This is the output member of a planetary gearbox: it collects the force of three planet pins and delivers 184 Nm at peak to a clamping coupling. Zero is the face toward the planets.

Pins: 11.996 in diameter, on a 36 mm radius, 120° apart. Each pushes sideways with 1,704 N, acting 11.6 in front of zero. Up to 15 of their length is available for holding. A 19 mm thrust washer round each pin bears on the face at zero.

Bearings: two of 35 bore, inner rings 44 outside, in a stack with spacer and shim from 17 to 48; it must be held axially.

Coupling: 25 h7, from 51.5 to 101.5, with an M10 centre thread. It adds 1,500 N radial at 76.5 and 2,100 N toward the planets.

Around it: a toothed ring of 94.2 bore, a housing wall at 17 outside the bearings, and a 50 mm sun gear that ends 0.5 in front of zero. Keep inertia low. 1,000 a year.

A wide disc on a slim shaft is wasteful to cut from bar: 92 mm stock would weigh 5.3 kg for a piece of under 1 kg. So it is drop forged in 42CrMo4, quenched and tempered before any sharp inside corner is cut, turned and milled, and then ground on seat, shaft, thrust face and pin holes.

The disc is 92 across, 1.1 clear of the teeth, and 16 thick. The pin holes are 11.97, a firm press, 15 deep with a floor that sets the pins' height; an 8 mm hole goes on through. Scallops between the pins take out inertia where little load passes. A 20 mm core saves 90 g, but so near the axis only 1% of the inertia. A shallow 52 mm recess gives the sun 1.5 mm of air.

A 40 mm shoulder, 1 high, stops the bearings on their inner rings and holds the disc 1 mm off the housing. A circlip groove closes the stack. At the 25 mm end torsion is 16 x 184,000 / (π x 25³) = 60 MPa and bending 24, with a 1 mm fillet at the step.

The model, in build123d:

```python
"""Carrier shaft."""

from math import cos, radians, sin, tan
from build123d import *

LEAD_IN = 0.5  # chamfer on spigots, seats and bores
BURR = 0.3  # broken edge
RELIEF_W, RELIEF_DEPTH = 2, 0.3  # wheel run-out at ground shoulders
PITCH = {3: 0.5, 4: 0.7, 6: 1, 8: 1.25, 10: 1.5}  # ISO coarse threads
DRILL_POINT = 140
CENTRE_ANGLE = 60
MODULE = 1
SUN_TEETH, PLANET_TEETH = 48, 24
PLANETS, FIRST_PLANET = 3, 90
ORBIT_R = MODULE * (SUN_TEETH + PLANET_TEETH) / 2
BEARING_BORE = 35
BEARING_W = 14
BEARING_SEAT_D = BEARING_BORE + 0.01  # k5
CAGE_BORE = 12
SHIM_T = 1
CIRCLIPS = {12: (11.5, 1.1, 1, 1.8, 3.3, 1.7), 25: (23.9, 1.3, 1.2, 3, 4.4, 2),
            35: (33, 1.6, 1.5, 3.9, 5.6, 2.5), 62: (65, 2.15, 2, 5.5, 7.3, 2.5)}
ADAPTER_L = 57.5
RING_L = 43
FLANGE_L = 31
DISC_ROOM_DEPTH = 1.5
RIB_W = 2
SHAFT_D, SHAFT_REACH, SHAFT_L, SHAFT_FILLET, SHAFT_EDGE = 25, 55, 50, 1, 0.8
TIP_THREAD, TIP_THREAD_DEPTH, TIP_CENTRE_D = 10, 22, 14.9  # DIN 332 centre thread, without its guard chamfer
DISC_D, DISC_T, SHOULDER_D, SHOULDER_H = 92, 16, 40, 1
SUN_ROOM_D, SUN_ROOM_DEPTH, CORE_D, CORE_DEPTH = 52, 1, 20, 37
SCALLOP_R, SCALLOP_AT = 48, 72
PIN_HOLE_D, PIN_SINK, PIN_VENT_D = CAGE_BORE - 0.03, 15, 8
X_FLANGE = ADAPTER_L + RING_L
X_MOUNT = X_FLANGE + FLANGE_L
X_TIP = X_MOUNT + SHAFT_REACH
X_REAR_BEARING = X_FLANGE + DISC_ROOM_DEPTH
X_RIB = X_REAR_BEARING + BEARING_W
X_FRONT_BEARING = X_RIB + RIB_W
X_SHIM = X_FRONT_BEARING + BEARING_W
X_CARRIER = X_REAR_BEARING - SHOULDER_H - DISC_T
CARRIER_L = X_TIP - X_CARRIER
CARRIER_SEAT_Z, CARRIER_COLLAR_Z = DISC_T + SHOULDER_H, CARRIER_L - SHAFT_L
CARRIER_GROOVE_Z = X_SHIM + SHIM_T + CIRCLIPS[BEARING_BORE][2] - CIRCLIPS[BEARING_BORE][1] - X_CARRIER
CARRIER_OUTSIDE = [(DISC_D, 0, LEAD_IN), (DISC_D, DISC_T, LEAD_IN), (SHOULDER_D, DISC_T), (SHOULDER_D, CARRIER_SEAT_Z), (BEARING_SEAT_D, CARRIER_SEAT_Z),
                   (BEARING_SEAT_D, CARRIER_COLLAR_Z, LEAD_IN), (SHAFT_D, CARRIER_COLLAR_Z), (SHAFT_D, CARRIER_L, SHAFT_EDGE)]
CARRIER_INSIDE = [(SUN_ROOM_D, 0), (SUN_ROOM_D, SUN_ROOM_DEPTH), (CORE_D, SUN_ROOM_DEPTH, LEAD_IN)]
CARRIER_RELIEF = (BEARING_BORE - 2 * RELIEF_DEPTH, CARRIER_SEAT_Z, RELIEF_W)
CARRIER_GROOVE = (CIRCLIPS[BEARING_BORE][0], CARRIER_GROOVE_Z, CIRCLIPS[BEARING_BORE][1])


def polar(r, angle):
    return r * cos(radians(angle)), r * sin(radians(angle))


def circle_of(d, count, first=0):
    return [polar(d / 2, first + 360 * k / count) for k in range(count)]


PIN_HOLES = circle_of(2 * ORBIT_R, PLANETS, FIRST_PLANET)


def chamfered(corners):
    """The points (diameter, z) of a turned outline, with its chamfers cut."""
    points = []
    for k, (d, z, *size) in enumerate(corners):
        if not size:
            points.append((d, z))
            continue
        for d2, z2, *_ in (corners[k - 1], corners[(k + 1) % len(corners)]):
            step = Vector((d2 - d) / 2, z2 - z).normalized() * size[0]
            points.append((d + 2 * step.X, z + step.Y))
    return points


def half_section(outside, inside=()):
    """The sketch that is revolved for a turned piece."""
    inside = inside or [(0, outside[0][1]), (0, outside[-1][1])]
    with BuildSketch(Plane.XZ, mode=Mode.PRIVATE) as sketch:
        with BuildLine():
            Polyline([(d / 2, z) for d, z in chamfered([*outside, *reversed(inside)])], close=True)
        make_face()
    return sketch.sketch


def groove_section(groove, open_d):
    root_d, z, width = groove
    return half_section([(root_d, z), (root_d, z + width)], [(open_d, z), (open_d, z + width)])


def round_edge(part, d, z):
    return part.edges().sort_by_distance((0, d / 2, z))[0]


def tap_drill(thread, pitch=0):
    return round(thread - (pitch or PITCH[thread]) + 0.01, 1)


def tap_drill_depth(thread, depth):
    return round(depth + 3 * PITCH[thread])


def point_length(d, angle=DRILL_POINT):
    return d / 2 / tan(radians(angle / 2))


def tapped(thread, depth, mouth_d=0, mouth_angle=90, through=0, pitch=0):
    """A countersunk tapped hole, down from z = 0; its tap drill ends in a point, or runs on to the depth "through"."""
    mouth_d, core = mouth_d or thread + 2 * BURR, tap_drill(thread, pitch)
    end = through or tap_drill_depth(thread, depth)
    with BuildPart(mode=Mode.PRIVATE) as hole:
        revolve(half_section([(mouth_d, 0), (thread, -point_length(mouth_d - thread, mouth_angle)), (thread, -depth), (core, -depth),
                              (core, -end), (0, -end - point_length(core))], [(0, 0)]), Axis.Z)
    return hole.part


def on_back(z, points):
    """Places on a face that looks toward the planets."""
    return [Location((x, y, z), (180, 0, 0)) for x, y in points]


with BuildPart() as carrier:
    revolve(half_section([*CARRIER_OUTSIDE, (0, CARRIER_L)], [*CARRIER_INSIDE, (CORE_D, CORE_DEPTH), (0, CORE_DEPTH + point_length(CORE_D))]), Axis.Z)
    fillet(round_edge(carrier, SHAFT_D, CARRIER_COLLAR_Z), SHAFT_FILLET)
    for groove in (CARRIER_RELIEF, CARRIER_GROOVE):
        revolve(groove_section(groove, SHOULDER_D), Axis.Z, mode=Mode.SUBTRACT)
    with BuildSketch():
        with PolarLocations(SCALLOP_AT, PLANETS, FIRST_PLANET + 180):
            Circle(SCALLOP_R)
    extrude(amount=DISC_T, mode=Mode.SUBTRACT)
    with Locations(on_back(0, PIN_HOLES)):
        CounterSinkHole(PIN_HOLE_D / 2, PIN_HOLE_D / 2 + BURR, PIN_SINK, 90)
        Hole(PIN_VENT_D / 2, DISC_T)
    with Locations((0, 0, CARRIER_L)):
        add(tapped(TIP_THREAD, TIP_THREAD_DEPTH, TIP_CENTRE_D, CENTRE_ANGLE), mode=Mode.SUBTRACT)

result = carrier.part
```
